Eight joints in every robot share this body, 3,200 a year; each gives 60 N m, 90 at peak. Depths are from the joint plane at the output end. From the front go in a crossed roller bearing, 55 mm outside and 10 wide, seated from 6 to 16 deep, and the ring nut that clamps it, with a 57 × 0.75 thread. From behind go a reducer, 58 × 20, lying from 17.5 to 37.5, a partition of the same diameter behind it, to 40, then a motor stator 60 mm outside, whose iron starts at 45 deep, and last a pressed-in end cover whose rim bears at 63.5. Reducer, partition and stator are bonded. The body sits in an arm link's 68 mm bore, 22 mm deep, where M3 screws and two 4 mm dowels enter radially at 8.5. Links are slender, so the outside should stay near 68 mm. Workshops swap whole joints between hires.

Everything inside is round and on one axis, so the housing is turned from 6061-T6 bar in two set-ups, one from each end. A 1.5 mm inner ledge separates them: the bearing seats on its front, and the reducer comes up to its back.

The front 22 mm is the land that fits the link, at 67.96 mm. Behind it the outside drops to 64 mm. That leaves 2 mm of wall round the motor, and room for the slight swelling where the end cover is pressed in.

The radial holes lie over the bearing, where the wall is 6.5 mm thick: four threads for M3 wire inserts, and four reamed dowel holes between them. Workshops undo these screws at every swap, and M3 threads cut straight into the aluminium would wear. The inserts are of stainless steel, 4.5 mm long; set 0.25 mm under the surface, they end 1.7 mm short of the bearing. Their holes are tapped 3.65 mm across. Two dowels carry the torque, 90 / 0.068 = 1.3 kN each, or about 66 MPa on 5 mm of hole. Because they enter only 5 mm, they never touch the bearing.

The reducer's bore is 0.04 mm over size for the adhesive. At peak torque the bond sees under 1 MPa: 3.1 kN over 3,640 mm². The housing is anodised after tapping. Then the wire inserts go in, and their tangs are broken off and taken out before the bearing is fitted.

CAD program (build123d, mm):

```python
"""Large joint housing."""

import math
from collections import namedtuple
from build123d import *

SEAM = 0.5  # between two links
SLIDE = 0.04  # play of a spigot
BOND = 0.04  # glue line in a round seat
PITCH = {2: 0.4, 2.5: 0.45, 3: 0.5, 4: 0.7, 5: 0.8, 6: 1, 8: 1.25, 10: 1.5, 12: 1.75}
Roller = namedtuple("Roller", "bore outer width pitch")
Motor = namedtuple("Motor", "outer stack length inner gap bore rim")
Gear = namedtuple("Gear", "outer length module face sun")
Brake = namedtuple("Brake", "name outer length torque watts")
Drive = namedtuple("Drive", "name outer land roller neck seal thread gear ratio motor web hub_screw hub_length hub_pcd screw brake board board_pcd board_screw")
LARGE = Drive("Large", 68, 22, Roller(30, 55, 10, 42), 38, 48, 57, Gear(58, 20, 0.7, 8.5, 25), 160, Motor(60, 10, 19, 43, 0.6, 33, 1.8), 4.5, 4, 25, 20, 3, Brake("Brake", 48, 9, 0.5, 5), 50, 42, 2.5)
SMALL = Drive("Small", 44, 34, Roller(20, 36, 8, 28), 25, 32, 40, Gear(38, 11, 0.35, 4, 42), 100, Motor(40, 8, 15.2, 25.5, 0.4, 17, 1.5), 3, 2, 20, 14, 2.5, Brake("Small brake", 41, 6.5, 0.08, 2), 42, 35, 2)
RADIAL = 8.5  # the radial screws and dowels lie this far from the seam
DOWEL = 4
COIL = 1.3  # a wire insert's thread is wider than its screw's by so many pitches
NUT_DEPTH = 6
NUT_RELIEF = 1.6
LEDGE = 1.5
PARTITION = 2.5
WINDING_GAP = 0.6
BALL = (12, 18, 4)  # bearing 6701
BALL_LIP = 0.8
WAVE_SPRING = (15.2, 17.6, 0.2, 1)
SPRING_SHIM = (14, 17.8, 0.2)
SPRING_ROOM = WAVE_SPRING[3] + SPRING_SHIM[2]
ENCODER_ROOM = 4.5
SHIELD_FLANGE = 1.5


def outline(plane, points):
    """A closed sketch through (u, v) or (u, v, corner radius)."""
    with BuildSketch() as sketch:
        with BuildLine():
            Polyline(*[p[:2] for p in points], close=True)
        make_face()
        for u, v, radius in (p for p in points if len(p) == 3):
            fillet(sketch.vertices().sort_by_distance((u, v, 0))[0], radius)
    return plane * sketch.sketch


def spun(at, way, points):
    """A round body from (radius, height) points, standing at a place and pointing a way."""
    with BuildPart() as body:
        revolve(outline(Plane.XZ, points), Axis.Z)
    return body.part.moved(Plane(at, z_dir=way).location)


def around(d, count, first=0):
    return [(d / 2 * math.cos(math.radians(first + k * 360 / count)), d / 2 * math.sin(math.radians(first + k * 360 / count))) for k in range(count)]


def revolved(points, holes=()):
    """A turned piece from its (radius, height) points, and its drilled holes."""
    with BuildPart() as part:
        revolve(outline(Plane.XZ, points), Axis.Z)
        if holes:
            add(drilled(holes), mode=Mode.SUBTRACT)
    return part.part


Bore = namedtuple("Bore", "at way d depth thread sink reamed fine", defaults=(0, 0, False, 0))


def tapped_through(at, way, size, depth, fine=0):
    return Bore(Vector(at), Vector(way), size - (fine or PITCH[size]), depth, (size, depth), fine=fine)


def reamed(at, way, d, depth):
    return Bore(Vector(at), Vector(way), d, depth, reamed=True)


def drilled(holes):
    """What drill, tap and countersink take away."""
    bodies = []
    for hole in holes:
        r = hole.d / 2
        mouth = [(r, -1)]
        if hole.thread:
            size, depth = hole.thread
            mouth = [(size / 2, -1), (size / 2, depth), *([(r, depth)] if depth < hole.depth else [])]
        elif hole.sink:
            mouth = [(hole.sink / 2 + 1, -1), (r, hole.sink / 2 - r)]
        end = [] if hole.thread and hole.thread[1] >= hole.depth else [(r, hole.depth)]
        bodies.append(spun(hole.at, hole.way, [(0, -1), *mouth, *end, (0, hole.depth + r * 0.6)]))
    return bodies


Levels = namedtuple("Levels", "roller gear wall stator hub shield end brake board")


def levels(d):
    """Where each stage of a module ends; stator is the upper face of the stack. Both ball bearings stand into the winding."""
    roller = -NUT_DEPTH - d.roller.width
    gear = roller - LEDGE - d.gear.length
    winding = gear - PARTITION - WINDING_GAP
    shield = winding - d.motor.length - WINDING_GAP
    end = shield - BALL[2] - BALL_LIP
    brake = end - d.brake.length
    return Levels(roller, gear, gear - BALL_LIP - BALL[2], winding - (d.motor.length - d.motor.stack) / 2, shield + SPRING_ROOM, shield, end, brake, brake - ENCODER_ROOM)


def radial_taps(d, z, wall):
    """Four threads for wire inserts, and in the large and medium modules four dowel holes between them."""
    inward = lambda x, y: Vector(-x, -y).normalized()
    pitch = PITCH[d.screw]
    return ([tapped_through((x, y, z), inward(x, y), d.screw + COIL * pitch, wall + 0.3, pitch) for x, y in around(d.outer, 4)]
            + [reamed((x, y, z), inward(x, y), DOWEL, wall + 1) for x, y in around(d.outer, 4, 45) if d != SMALL])


def housing_outside(d):
    """The waist behind the land leaves room for the swell of the pressed shield."""
    z, r = levels(d), (d.outer - SLIDE) / 2
    last, waist = z.end + SHIELD_FLANGE, min(d.motor.outer / 2 + 2, d.outer / 2 - 0.2)
    step = [(r, 0.3 - SEAM - d.land), (r - 0.3, -SEAM - d.land)] if r - waist > 0.3 else [(r, r - waist - SEAM - d.land)]
    return [(r - 0.3, -SEAM), (r, -SEAM - 0.3), *step, (waist, -SEAM - d.land), (waist, last + 0.15), (waist - 0.15, last)]


def housing_front_bore(d):
    z, seat, ledge = levels(d), d.roller.outer / 2, d.roller.outer / 2 - LEDGE
    return [(d.thread / 2 + 0.2, -SEAM), (d.thread / 2, -SEAM - 0.2), (d.thread / 2, NUT_RELIEF - NUT_DEPTH), (d.thread / 2 + 0.2, NUT_RELIEF - NUT_DEPTH), (d.thread / 2 + 0.2, -NUT_DEPTH),
            (seat + 0.3, -NUT_DEPTH), (seat, -NUT_DEPTH - 0.3), (seat, z.roller), (ledge, z.roller), (ledge, z.roller - LEDGE)]


def housing_rear_bore(d):
    """Reducer, partition and stator go in from behind."""
    z, r, gear = levels(d), (d.motor.outer + BOND) / 2, (d.gear.outer + BOND) / 2
    last = z.end + SHIELD_FLANGE
    return [(r + 0.3, last), (r, last + 0.3), (r, z.stator), (gear + 0.3, z.stator), (gear, z.stator + 0.3), (gear, z.roller - LEDGE)]


def housing_holes(d):
    return radial_taps(d, -RADIAL, (d.outer - d.roller.outer) / 2)


d = LARGE

result = revolved([*housing_outside(d), *housing_rear_bore(d), *housing_front_bore(d)[::-1]], housing_holes(d))
```
